We need the lid that closes a small servo from below. Take the middle of its flat underside as datum, z up.

It meets the case at z = 4, where the case is 40.0 x 19.6 mm outside and 38.1 x 17.7 inside, with a 1.9 mm radius screw boss in each corner. Four 2 mm screws at x ±17.8, y ±7.6 clamp the whole servo; their heads, 3.2 across and 1.4 high, bear at z = 1.8 and must not stand proud.

A 17 mm motor at x = -9.65 ends at z = 3.2, with solder tags down to z = 1.6. A loose circuit board, 17.2 wide, lies under four ledges of the case. It has its underside at z = 9 and must be kept from dropping; its edges are free at x = 1.9 and 12.9. The lead's rubber grommet sits in the +x wall, centred at z = 3.4; its neck, 5.8 wide and 3.0 high, is pinched in an opening of 5.8 x 2.6 that lid and case share.

The servo gets dropped in the post and used on dusty tracks. Quantity: 300,000 a year.

The lid must take screw clamping and drops, keep dust out and hold the board up. A moulding in PA6-GF30 does all of this in one piece, and the volume pays for its tool.

The floor is 1.2 mm thick, which leaves 0.4 mm under the motor's tags. At the corners it rises to the seam, so that 2.2 mm of nylon lies over each screw head. The counterbores are 1.8 mm deep and hide the 1.4 mm heads.

Along both long sides a lip rises 0.8 mm into the case, with 0.1 mm of play a side. It places the lid and breaks the straight path for dust. The lips are interrupted at the motor, which fills nearly the whole width there.

Four posts, 1.2 mm square, end at z = 8.8. They stop the board 0.2 mm below its place without bending it, and need no screws. The upper edge is notched for the lower part of the grommet.

The part in build123d (millimetres):

```python
"""Bottom cover."""

from math import radians, tan
from build123d import *

LENGTH, WIDTH, CORNER = 40.4, 20, 1.2  # at the upper seam, the widest place; for the standard chassis opening of 41 x 20.5
LOWER_SEAM = 4
UPPER_SEAM = 27.7
DRAFT = 0.5
TAPER = (UPPER_SEAM - LOWER_SEAM) * tan(radians(DRAFT))  # what the draft takes off a side at the lower seam
EDGE, BLEND, SEAM = 0.6, 0.3, 0.1
WALL = 1.2
COVER_WALL = 0.95
RIB = 1
ROOM_INSET = TAPER + COVER_WALL  # the inside of the wall at the lower seam
LIP = 0.8
PLAY = 0.1
SCREW_X, SCREW_Y, SCREW_BOSS = 17.8, 7.6, 1.9
SCREW_SEAT = 1.8
CLEARANCE_D = 2.2
COUNTERBORE_D = 3.4
OUTPUT_X = 10.2
STAGE_A = (0.3, 10, 49, 0.4)
STAGE_OUT = (0.4, 13, 42, 0.25)
END_PLAY = 0.2


def centres(stage):
    return stage[0] * (stage[1] + stage[2]) / 2


MIDDLE_X = OUTPUT_X - centres(STAGE_OUT)
MOTOR_X = MIDDLE_X - centres(STAGE_A)
POCKET_R = 8.7
BOARD_X = 7.4
BOARD_Z = 9
LEDGE_SPAN = 11
GROMMET_X = LENGTH / 2 - ROOM_INSET
GROMMET_Z = 3.4
NOTCH_WIDTH = 5.8
NOTCH_HEIGHT = 2.6
UP = (Align.CENTER, Align.CENTER, Align.MIN)
CORNERS = [(sx, sy) for sx in (-1, 1) for sy in (-1, 1)]
SCREWS = [(sx * SCREW_X, sy * SCREW_Y) for sx, sy in CORNERS]
LEDGES = [(BOARD_X + sx * LEDGE_SPAN / 2, sy) for sx, sy in CORNERS]


def level(z):
    return Plane.XY.offset(z)


def case_outline(z, inset=0, boss=0):
    """The case's plan at height z, drawn in by inset, less four screw bosses of radius boss."""
    with BuildSketch(level(z)) as plan:
        RectangleRounded(LENGTH - 2 * inset, WIDTH - 2 * inset, max(CORNER - inset, BLEND))
        if boss:
            with Locations(*[(sx * (SCREW_X + WIDTH / 4), sy * (SCREW_Y + WIDTH / 4)) for sx, sy in CORNERS]):
                RectangleRounded(2 * boss + WIDTH / 2, 2 * boss + WIDTH / 2, boss, mode=Mode.SUBTRACT)
    return plan.sketch


def notch_outline():
    """The grommet's notch, which the lower seam divides."""
    with BuildSketch(Plane.YZ.offset(GROMMET_X - WALL)) as notch:
        with Locations((0, GROMMET_Z)):
            RectangleRounded(NOTCH_WIDTH, NOTCH_HEIGHT, EDGE)
    return notch.sketch


lip_inset = ROOM_INSET + PLAY
with BuildPart() as cover:
    extrude(case_outline(LOWER_SEAM, TAPER), -LOWER_SEAM, taper=DRAFT)
    fillet(cover.edges().group_by(Axis.Z)[0], BLEND)
    extrude(case_outline(LOWER_SEAM, ROOM_INSET, SCREW_BOSS), WALL - LOWER_SEAM, taper=DRAFT, mode=Mode.SUBTRACT)
    # Pads over the screw heads
    with BuildSketch(level(WALL)):
        RectangleRounded(LENGTH - WALL, WIDTH - WALL, EDGE)
        add(case_outline(0, EDGE / 2, COUNTERBORE_D / 2 + RIB), mode=Mode.SUBTRACT)
    extrude(amount=SCREW_SEAT + RIB - WALL)
    # Lips that enter the middle case between its screw bosses; under the seam they run into the corners
    with BuildSketch(level(WALL)):
        RectangleRounded(LENGTH - WALL, WIDTH - WALL, EDGE)
        Rectangle(LENGTH, WIDTH - 2 * (lip_inset + LIP + SEAM), mode=Mode.SUBTRACT)
        with Locations((MOTOR_X, 0)):
            Rectangle(POCKET_R, WIDTH, mode=Mode.SUBTRACT)
    extrude(amount=LOWER_SEAM + LIP - WALL)
    with BuildSketch(level(LOWER_SEAM)):
        Rectangle(LENGTH, WIDTH)
        Rectangle(2 * (SCREW_X - SCREW_BOSS - SEAM), WIDTH - 2 * lip_inset, mode=Mode.SUBTRACT)
    extrude(amount=LIP, mode=Mode.SUBTRACT)
    # Posts that shut the board in against its ledges
    with BuildSketch(level(WALL)), Locations(*[(x, side * (WIDTH / 2 - lip_inset - WALL / 2)) for x, side in LEDGES]):
        Rectangle(WALL, WALL)
    extrude(amount=BOARD_Z - END_PLAY - WALL, taper=DRAFT)
    # Screw holes and the grommet's notch
    with Locations(*[(x, y, 0) for x, y in SCREWS]):
        Cylinder(COUNTERBORE_D / 2, SCREW_SEAT, align=UP, mode=Mode.SUBTRACT)
        Cylinder(CLEARANCE_D / 2, LOWER_SEAM, align=UP, mode=Mode.SUBTRACT)
    extrude(notch_outline(), 3 * WALL, mode=Mode.SUBTRACT)

result = cover.part
```
